- Shell of a wrist joint: joins its drive module to the next link at right angles.
- Datum: joint axis z, seam plane z = 0.
- Drive module, inserted from z = 0: 61.9 mm across up to z = 26, then 51.2 mm. Six M2.5 screws on a 56.8 mm circle, from 30° on, and one 2.5 mm pin at 120° arrive at z = 26.
- Round circuit board, 53 mm, at z = 67.5, fitted from the back.
- Back opening: centre z = 78, tilted 9.5° away from the next link. A soft rim with a 57.4 mm skirt and 58.2 mm bead snaps in.
- Next link: axis at z = 36, seam at x = 46. Pilot 52 mm js6, 3.5 mm each side of the seam; twelve radial M2 threads at 20°, 45° and every 30° on; three 3 mm dowels at radius 22.8 mm, at 0°, 90° and 210° (0° toward −z, 90° toward +y). One housing in three takes the forearm's tube instead: 51.96 mm, bonded and screwed, without dowels.
- At a turning seam, a rubber band 66 mm across covers 2 mm each side, between the shells. Under it one link's 61.4 mm spigot reaches 3.5 mm past the seam, into the other's 62 mm bore.
- Wires pass between both.
- Peak 23 N·m; milk splashes.
- 3,000 a year.

Two crossing tubes with smooth bends and a hollow inside call for a casting. I choose A356, gravity die cast round a sand core, then machined and painted. At 3,000 a year the die pays, and the core makes room that no straight slide could.

The skin is 66 mm across on both arms of the T, with a 3 mm wall. Load does not set it: 23 N·m bends such a tube at about 2.6 MPa. An even wall helps the metal fill and cool evenly.

A 6.5 mm thick ledge at z = 26 takes the module's screws and pin; a 51.8 mm hole lets the motor through. The seat is bored to 62 mm, which leaves 2 mm of wall below the ledge; even there 23 N·m would give only 3.7 MPa.

The side spigot has a 52 mm H6 socket and twelve countersunk M2 holes. Its floor is 4.5 mm thick with a 39 mm opening for wires. It holds the three dowels, each loaded with 23 / (3 × 0.0228) = 336 N. The back opening has a 0.6 mm deep groove for the rim's bead.

CAD program (FreeCAD, mm):

```python
"""Small housing."""

import math
import FreeCAD as App
import Part
from FreeCAD import Vector

LEAD = 0.4  # lead-in chamfer
GAP = 0.3  # between pieces that pass each other
CLEAR = {2: 2.2, 2.5: 2.8, 3: 3.4, 4: 4.5}
SUNK_SEAT = {2: 4.4, 2.5: 5.5, 3: 6.3, 4: 9.4}  # ISO 15065 countersinks, in which the highest head lies flush
SEAM_SEAT = {2: 3.9, 2.5: 4.75}  # step drills for the seams' screws: they pass the shell's edge
CAP_TILT = 9.5
GROOVE_TOP, GROOVE_WIDTH, GROOVE_DEPTH, MOUTH_DEPTH = 2.2, 2, 0.6, 5.5  # catch for the cap's rim
SEAM_DOWEL_HOLE = 3.02
SEAM_DOWEL_R = 22.8

r, branch_z, branch_x, band = 33, 36, 46, 4
mouth_z, rim_r, mouth_r = 78, 31.5, 28.5
wall, socket_r, spigot = 3, 26, 3.5
seam_screw, seam_screws = (2, 8), 12
bolt_r, bolts = 28.4, 6
ledge_z, ledge_t = 26, 6.5
clock_pin = (2.5, 16)
stator = (14.5, 22, 8)
floor = (6.5, 4.5)  # width and thickness of the socket's floor
seam_dowels = (0, 90, 210)
CLOCK_ANGLE = 120

edge = band / 2  # where the shells end, each side of a seam
seat_r = r - 2  # the module's seat in the housing
spigot_r = seat_r - GAP
barrel_r = stator[1] + 3.6
seam_angles = [360 / seam_screws * (k + 0.5) + 5 * (k == 0) for k in range(seam_screws)]  # one stands off, and clocks the seam


def place(x, y, z, axis=Vector(0, 0, 1), angle=0):
    return App.Placement(Vector(x, y, z), App.Rotation(axis, angle))


mouth = place(0, 0, mouth_z, Vector(0, 1, 0), -CAP_TILT)
branch = place(branch_x, 0, branch_z, Vector(0, 1, 0), 90)


def polar(r, angle):
    return r * math.cos(math.radians(angle)), r * math.sin(math.radians(angle))


def circle_of(r, count, first=0.5):
    return [polar(r, 360 / count * (k + first)) for k in range(count)]


def turned(corners):
    """A round piece about z, from half its section as corners (r, z)."""
    points = [Vector(x, 0, z) for x, z in corners]
    face = Part.Face(Part.makePolygon(points + points[:1]))
    return face.revolve(Vector(0, 0, 0), Vector(0, 0, 1), 360)


def placed(shape, where):
    return shape.transformed(where.toMatrix())


def rod(d, depth):
    """What a drill takes out below a face: depth at full size, then its point."""
    return turned([(0, 0), (d / 2, 0), (d / 2, -depth), (0, -depth - 0.18 * d)])


def seam_hole(d, depth=5, above=3):
    """The standard countersink's cone, up to the step drill's size."""
    head, step, hole = SUNK_SEAT[d] / 2, SEAM_SEAT[d] / 2, CLEAR[d] / 2
    return turned([(0, above), (step, above), (step, step - head), (hole, hole - head), (hole, -depth), (0, -depth)])


def on_face(points, z, down=False):
    """Places on a face square to z; down if the face looks toward -z."""
    return [place(x, y, z, Vector(1, 0, 0), 180 * down) for x, y in points]


def on_rim(r, angles, z=0):
    """Places on a cylinder, each with its z pointing outward."""
    return [place(0, 0, 0, Vector(0, 0, 1), a) * place(r, 0, z, Vector(0, 1, 0), 90) for a in angles]


def holes(body, tool, places):
    for where in places:
        body = body.cut(placed(tool, where))
    return body


def arc(a, b, c):
    return Part.Arc(Vector(*a), Vector(*b), Vector(*c)).toShape()


def tee(r, branch_z, branch_x, foot):
    """A barrel and a branch of one radius that flow into each other: a bend above the branch, a bend below it, and a cheek on each side."""
    upper, lower = branch_x - 0.5, branch_z - foot - 0.5
    top = branch_z + upper + 15
    high, low = branch_z + upper, branch_z - lower
    faces = []
    for z, end, bend, way in ((high, top, upper, 1), (low, foot, lower, -1)):
        on_barrel = arc((0, -r, z), (r, 0, z), (0, r, z))
        faces.append(on_barrel.extrude(Vector(0, 0, end - z)))
        faces.append(on_barrel.revolve(Vector(bend, 0, z), Vector(0, -way, 0), 90))
        stations = sorted({bend, upper, branch_x})
        for x, x_end in zip(stations, stations[1:]):
            on_branch = arc((x, -r, branch_z), (x, 0, branch_z + way * r), (x, r, branch_z))
            faces.append(on_branch.extrude(Vector(x_end - x, 0, 0)))
    # back of the barrel
    levels = [foot, low, high, top]
    for z, z_end in zip(levels, levels[1:]):
        faces.append(arc((0, -r, z), (-r, 0, z), (0, r, z)).extrude(Vector(0, 0, z_end - z)))
    # cheeks
    s = math.sqrt(0.5)
    for y in (-r, r):
        faces.append(Part.Face(Part.Wire([
            arc((0, y, high), (upper * (1 - s), y, high - upper * s), (upper, y, branch_z)),
            Part.makeLine(Vector(upper, y, branch_z), Vector(lower, y, branch_z)),
            arc((lower, y, branch_z), (lower * (1 - s), y, low + lower * s), (0, y, low)),
            Part.makeLine(Vector(0, y, low), Vector(0, y, high)),
        ])))
    # ends
    for z in (foot, top):
        faces.append(Part.Face(Part.Wire([
            arc((0, -r, z), (r, 0, z), (0, r, z)),
            arc((0, r, z), (-r, 0, z), (0, -r, z)),
        ])))
    faces.append(Part.Face(Part.Wire([
        arc((branch_x, -r, branch_z), (branch_x, 0, branch_z + r), (branch_x, r, branch_z)),
        arc((branch_x, r, branch_z), (branch_x, 0, branch_z - r), (branch_x, -r, branch_z)),
    ])))
    return Part.Solid(Part.Shell(faces))


def housing_skin():
    above = turned([(0, 0), (rim_r, 0), (rim_r + 4, -6), (rim_r + 20, 40), (0, 40)])
    return tee(r, branch_z, branch_x - edge, edge).cut(placed(above, mouth))


def housing_room():
    """What the sand core leaves hollow: an even wall, less the ledge that carries the module and the lip under the cap."""
    room = tee(r - wall, branch_z, branch_x - edge, edge)
    room = room.cut(Part.makeBox(2 * r, 2 * r, ledge_t + 1, Vector(-1 - r, -r, ledge_z - 1)))
    lip = Part.makeCylinder(r + 5, 50, Vector(0, 0, -MOUTH_DEPTH))
    return room.cut(placed(lip, mouth))


body = housing_skin().cut(housing_room())

# the end of a link, from the shell's edge to the floor of the socket that takes an output flange or an arm tube
throat, back = socket_r - floor[0], -spigot - floor[1]
link_end = turned([
    (r - 1.5, back), (r - 1.5, -edge), (spigot_r, -edge),
    (spigot_r, spigot - LEAD), (spigot_r - LEAD, spigot),
    (socket_r + LEAD, spigot), (socket_r, spigot - LEAD),
    (socket_r, -spigot), (throat, -spigot), (throat, back),
])
body = body.fuse(placed(link_end, branch))

# the radial screws of the seam, sunk just under the spigot's skin
body = holes(body, seam_hole(seam_screw[0]), [branch * p for p in on_rim(spigot_r - 0.1, seam_angles)])
# dowels on the floor of the socket
dowel_places = on_face([polar(SEAM_DOWEL_R, a) for a in seam_dowels], -spigot)
body = holes(body, rod(SEAM_DOWEL_HOLE, floor[1]), [branch * p for p in dowel_places])

# seat of the module, and the way for its motor through the ledge
way, top = barrel_r + GAP, ledge_z + ledge_t + 1
body = body.cut(turned([(0, edge), (seat_r + LEAD, edge), (seat_r, edge + LEAD), (seat_r, ledge_z), (way, ledge_z), (way, top), (0, top)]))
body = holes(body, rod(2.5, ledge_t), on_face(circle_of(bolt_r, bolts), ledge_z, down=True))
# the pin that lets a module into its housing one way only, with its bolt holes in line
body = holes(body, rod(clock_pin[0] + 0.1, ledge_t), on_face([polar(bolt_r, CLOCK_ANGLE)], ledge_z, down=True))

# mouth with the groove that the rim snaps into
deep, low = mouth_r + GROOVE_DEPTH, -GROOVE_TOP - GROOVE_WIDTH
opening = turned([
    (0, 0), (mouth_r + LEAD, 0), (mouth_r, -LEAD), (mouth_r, -GROOVE_TOP),
    (deep, -GROOVE_TOP), (deep, low), (mouth_r, low),
    (mouth_r, -MOUTH_DEPTH - 0.3), (0, -MOUTH_DEPTH - 0.3),
])
body = body.cut(placed(opening, mouth))

result = body.removeSplitter()
Part.show(result)
```
